We need the left half of the white cover for a robot thumb's middle segment; a mirrored half, with pockets for nuts in place of the screws' wells, closes it. 500 a year, smooth to touch, indoor use.

Datum is the lower joint axis on the middle plane: x toward the belly, y left, z toward the tip. Three steel pins stick out, 2.47 mm thick: at (0, 0) and (-6.2, -2.5), ending at y 9.2, and at (0, 23), ending at y 6.3. They are hollow: an M1.6 screw, its head 3.2 mm across and 1.3 mm high, goes through each to a nut on the right.

Inside, the metal link reaches y 5.1, the lower segment's plate y 7.0 at the first pin, and a moving coupler y 8.3 at the second. A rod end, 4.8 mm across, works round (-13.3, -0.5). Both neighbours must swing. A rubber band goes round it from z 5 to 20.

Stay within x -19 to 10, y 12 and z -14 to 30. It carries only grip pressure.

A smooth white skin in a fixed shape, 500 times a year for some years, justifies a simple mould. I part the cover on the middle plane, so everything inside draws along y. Slots flare by 3° toward the seam so that the steel can shut off on their walls. The material is PC-ABS, 1.4 mm thick.

The screws must not squeeze plastic. Each boss therefore has a 2.6 mm hole that slips over its pin and ends level with it. The head tightens on the steel and overlaps the boss just enough to keep the shell on. Bosses are 5.4 mm across and start at y 7.2, 8.4 and 5.1, which clears the plate by 0.2 mm and the coupler by 0.1 mm. A recess 0.4 mm deep locates the rubber band. The ends are cut away round both joints, and a drafted pocket gives the rod end its room.

The skin should be smooth, so the screws' heads must lie below it. At the two lower pins a flat cheek at y 9.9 would leave wells only 0.7 mm deep from y 9.2, and the 1.3 mm heads would stand out by 0.6 mm. The cheek therefore rises round these two wells to y 10.9 and slopes off into the skin at 45°; the limit of y 12 allows it. The heads end at y 10.5, 0.4 mm below the rim. For them alone y 10.6 would do, but the mirrored half needs more: 18.4 mm of pin and a 1.3 mm nut take a 20 mm screw, which ends at y -10.8. I ask that half's designer for the same rise, to y -10.9. With the thumb open, the rise still passes the edge of the lower segment's cover by 0.9 mm.

The model, in CadQuery:

```python
"""Thumb shell left."""

import math
import cadquery as cq


def polar(radius, degrees):
    return complex(radius * math.cos(math.radians(degrees)), radius * math.sin(math.radians(degrees)))


PIN_CLEAR = 2.6
EYE_R = 2.1
GAP = 6.4
ROD_NECK = 3.4
BALL_D = 4.8
MIDDLE_L = 23
MIDDLE_HORN = -6.2 - 2.5j
THUMB_CRANK = polar(13.3, 182)
THUMB_W = 10.2
PLATES_OUT = 14
COUPLERS_OUT = 16.6
THUMB_SEAT = 9.2
END_SEAT = 6.3
CHEEK_FLAT = 9.9
CHEEK_TOP, CHEEK_RIM = 10.9, 2.8  # height and radius of the rise round the two lower wells
LIMB_GAP = 0.1
THIN_WALL = 1.4
RECESS = 0.4
SHUT_OFF = 3
MIDDLE_ROWS = [
    (-13, -14.3, 7.5, 10, 4),
    (-6, -16.1, 7.9, 10, 4.2),
    (0, -16.9, 8.4, 10.1, 4.4),
    (9, -15, 8.2, 9.8, 4.8),
    (18, -11.7, 6, 8.3, 3.8),
    (28, -9, 5.5, 7.6, 3.8),
]
DRAFT = math.tan(math.radians(1.5))


def running(steps):
    """The distance run at the start and after each step."""
    run = [0]
    for step in steps:
        run.append(run[-1] + step)
    return run


def span_at(run, s):
    """The index of the step that holds the distance s."""
    return min(sum(r <= s for r in run), len(run) - 1) - 1


def arch(along, left, right, high, full):
    """Half a section, from right over to left; it leans in from the parting by the draft."""
    middle, half, spans = (left + right) / 2, (right - left) / 2, 14
    lean = min(DRAFT * abs(high), 0.6 * half)
    fine = []
    for k in range(401):
        turn = k * math.pi / 400
        rise = math.sin(turn) ** (2 / full) if 0 < k < 400 else 0
        across = math.copysign(abs(math.cos(turn)) ** (2 / full), math.cos(turn))
        fine.append(complex(middle + (half - lean * rise) * across, high * rise))
    run = running(abs(b - a) for a, b in zip(fine, fine[1:]))
    spots = [(span_at(run, run[-1] * k / spans), run[-1] * k / spans) for k in range(1, spans)]
    between = [fine[i] + (fine[i + 1] - fine[i]) * ((s - run[i]) / (run[i + 1] - run[i])) for i, s in spots]
    points = [cq.Vector(p.real, p.imag, along) for p in (fine[0], *between, fine[-1])]
    ways = [cq.Vector(-lean, way * high, 0).normalized() * (run[-1] / spans) for way in (1, -1)]
    return cq.Edge.makeSpline(points, tangents=ways, parameters=list(range(spans + 1)), scale=False)


def even(rows, count=22):
    """Rows at even steps, on curves that pass through the given ones without overshooting."""
    pairs = list(zip(rows, rows[1:]))
    steps = [math.hypot(b[0] - a[0], max(abs(b[i] - a[i]) for i in (1, 2, 3))) for a, b in pairs]
    rates = [[(v - u) / h for u, v in zip(a, b)] for (a, b), h in zip(pairs, steps)]
    inner = [[2 * p * q / (p + q) if p * q > 0 else 0 for p, q in zip(a, b)] for a, b in zip(rates, rates[1:])]
    slopes, run, out = [rates[0], *inner, rates[-1]], running(steps), []
    for i in range(count):
        s = i * run[-1] / (count - 1)
        k = span_at(run, s)
        t, h = (s - run[k]) / steps[k], steps[k]
        weights = ((1 + 2 * t) * (1 - t) ** 2, t * t * (3 - 2 * t), t * (1 - t) ** 2 * h, t * t * (t - 1) * h)
        sizes = zip(rows[k], rows[k + 1], slopes[k], slopes[k + 1])
        out.append([sum(w * v for w, v in zip(weights, size)) for size in sizes])
    return out


def stations(inset=0):
    """The rows of the skin, moved in by inset; an inset body runs on past its open ends."""
    given = MIDDLE_ROWS
    rows = [list(row) for row in given]
    for k, row in enumerate(rows):
        before, after = given[max(k - 1, 0)], given[min(k + 1, len(given) - 1)]
        for i, way in ((1, 1), (2, -1), (3, -1)):
            row[i] += way * inset * math.hypot(1, (after[i] - before[i]) / (after[0] - before[0]))
    if inset:
        first, last = rows[0], rows[-1]
        rows = [[first[0] - 1, *first[1:]], *rows, [last[0] + 1, *last[1:]]]
    return even(rows)


def skin(inset=0):
    """The skin as a solid, lofted through its rows."""
    wires = []
    for along, left, right, high, full in stations(inset):
        above = arch(along, left, right, high, full)
        below = arch(along, left, right, -high, full)
        wires.append(cq.Wire.assembleEdges([above, below]))
    return cq.Workplane(obj=cq.Solid.makeLoft(wires))


def half_skin(gap):
    """The half of the skin above its seam."""
    above = cq.Workplane("XZ", origin=(0, gap / 2, 0)).rect(80, 80).extrude(-20)
    return skin().intersect(above)


def xy(point):
    return (point.real, point.imag)


def xz(point, y=0):
    return cq.Vector(point.real, y, point.imag)


def heading(point):
    return math.degrees(math.atan2(point.imag, point.real))


def wire_of(corners):
    """A side view (x, z) from corners (start, middle, end of an arc), with straight lines between them."""
    here = corners[0][0]
    wire = cq.Workplane("XZ").moveTo(*xy(here))
    for start, middle, end in corners:
        if abs(start - here) > 1e-6:
            wire = wire.lineTo(*xy(start))
        if abs(end - start) > 1e-6:
            wire = wire.threePointArc(xy(middle), xy(end))
        here = end
    return wire.close()


def outline(*corners):
    """A polygon of corners (u, v), or (u, v, radius) where they are rounded."""
    points, arcs = [complex(*corner[:2]) for corner in corners], []
    for k, (point, corner) in enumerate(zip(points, corners)):
        back, on = (polar(1, heading(other - point)) for other in (points[k - 1], points[(k + 1) % len(points)]))
        radius, half = (*corner, 0)[2], math.radians(abs(heading(on / back))) / 2
        reach, rise = radius / math.tan(half), radius / math.sin(half) - radius
        arcs.append((point + back * reach, point + polar(rise, heading(back + on)), point + on * reach))
    return wire_of(arcs)


def lever(*eyes):
    """The outline of a belt laid anticlockwise round eyes (centre, radius); a negative radius is a hollow."""
    normals = [
        heading(b - a) - math.degrees(math.acos((r - s) / abs(b - a)))
        for (a, r), (b, s) in zip(eyes, eyes[1:] + eyes[:1])
    ]
    arcs = []
    for k, (centre, radius) in enumerate(eyes):
        wrap = (normals[k] - normals[k - 1]) % math.copysign(360, radius)
        arcs.append(tuple(centre + polar(radius, normals[k - 1] + wrap * f) for f in (0, 0.5, 1)))
    return wire_of(arcs)


def flared(low, high, width):
    """The +y half of a slot; it widens toward the seam, so that a mould's steel can shut off on its walls."""
    depth = width / 2 + 1
    grow = 2 * depth * math.tan(math.radians(SHUT_OFF))
    long, tall = high[0] - low[0], high[1] - low[1]
    return (
        cq.Workplane("XZ", origin=((low[0] + high[0]) / 2, width / 2, (low[1] + high[1]) / 2))
        .rect(long, tall)
        .workplane(offset=depth)
        .rect(long + grow, tall + grow)
        .loft(ruled=True)
    )


def peg(at, way, diameter, length, draft=0):
    """A round boss or hole that starts at a point, and with draft widens on its way."""
    wider = length * math.tan(math.radians(draft))
    if draft:
        return cq.Solid.makeCone(diameter / 2, diameter / 2 + wider, length, at, way)
    return cq.Solid.makeCylinder(diameter / 2, length, at, way)


Y = cq.Vector(0, 1, 0)


def screw_well(seat, way):
    """The drafted well of an M1.6 screw in a moulding, from its seat outward."""
    return peg(seat, way, 3.5, 20, 1)


def crank_room(crank, width):
    """A drafted pocket in a half shell for a crank's eye and the rod end in it."""
    return cq.Solid.makeCone(BALL_D / 2 + 0.2, EYE_R + 0.1, width / 2, xz(crank), Y)


def thumb_band_zone():
    lower = [(-22, 11.5), (-12, 10, 6), (-7, 7.3, 6), (-1, 8, 8), (12, 4)]
    upper = [(12, 18.5), (-1, 18, 5), (-6, 20, 5), (-22, 18)]
    return outline(*lower, *upper).extrude(20, both=True)


def thumb_openings():
    ear = MIDDLE_L * 1j
    end = lever((-22 + 22j, 1), (-6 + 25j, 2.2), (ear, -3.8), (4.8 + 21j, 1), (14 + 21j, 1), (45j, 8))
    hem = [(-25, -4.2), (-14.3, -4.2), (-9.5, -11.5, 4), (1.3, -8), (0.5, -5.5), (4.5, -2.5, 3), (6, 3)]
    skirt = outline(*hem, (15, 3), (15, -20), (-25, -20))
    between = flared((-4, 20), (12, 35), THUMB_W)
    horn = flared((-14, 21), (0, 34), GAP + 0.4)
    room = crank_room(THUMB_CRANK, THUMB_W)
    neck = peg(xz(THUMB_CRANK), xz(polar(1, 262)), ROD_NECK + 0.4, 6)  # the rod end's, with the thumb open
    flat = peg(cq.Vector(0, CHEEK_FLAT, 0), Y, 50, 2)
    return [end.extrude(20, both=True), skirt.extrude(20, both=True), flat, between, horn, room, neck]


def thumb_cheek():
    """The rise that sinks the screws' heads at the two lower pins; it slopes off into the skin at 45 degrees."""
    drop = CHEEK_TOP - THUMB_SEAT
    reach, angle, middle = abs(MIDDLE_HORN), heading(MIDDLE_HORN), MIDDLE_HORN / 2
    top, foot = 2 * CHEEK_RIM, 2 * (CHEEK_RIM + drop)
    return (
        cq.Workplane("XZ", origin=(middle.real, CHEEK_TOP, middle.imag))
        .slot2D(reach + top, top, angle)
        .workplane(offset=drop)
        .slot2D(reach + foot, foot, angle)
        .loft(ruled=True)
    )


THUMB_SEATS = (
    (0j, PLATES_OUT / 2 + 0.2, THUMB_SEAT),
    (MIDDLE_HORN, COUPLERS_OUT / 2 + 0.1, THUMB_SEAT),
    (MIDDLE_L * 1j, THUMB_W / 2, END_SEAT),
)

# bosses round the pins' ends stay standing in the hollow
hollow = skin(THIN_WALL)
for at, inner, seat in THUMB_SEATS:
    hollow = hollow.cut(cq.Workplane(obj=peg(xz(at, inner), Y, 5.4, 12, 1)))

shell = half_skin(LIMB_GAP).cut(hollow).cut(thumb_band_zone().cut(skin(RECESS)))
for opening in thumb_openings():
    shell = shell.cut(opening)

shell = shell.union(thumb_cheek())
for at, inner, seat in THUMB_SEATS:
    shell = shell.cut(screw_well(xz(at, seat), Y)).cut(peg(xz(at), Y, PIN_CLEAR, seat))

result = shell
```
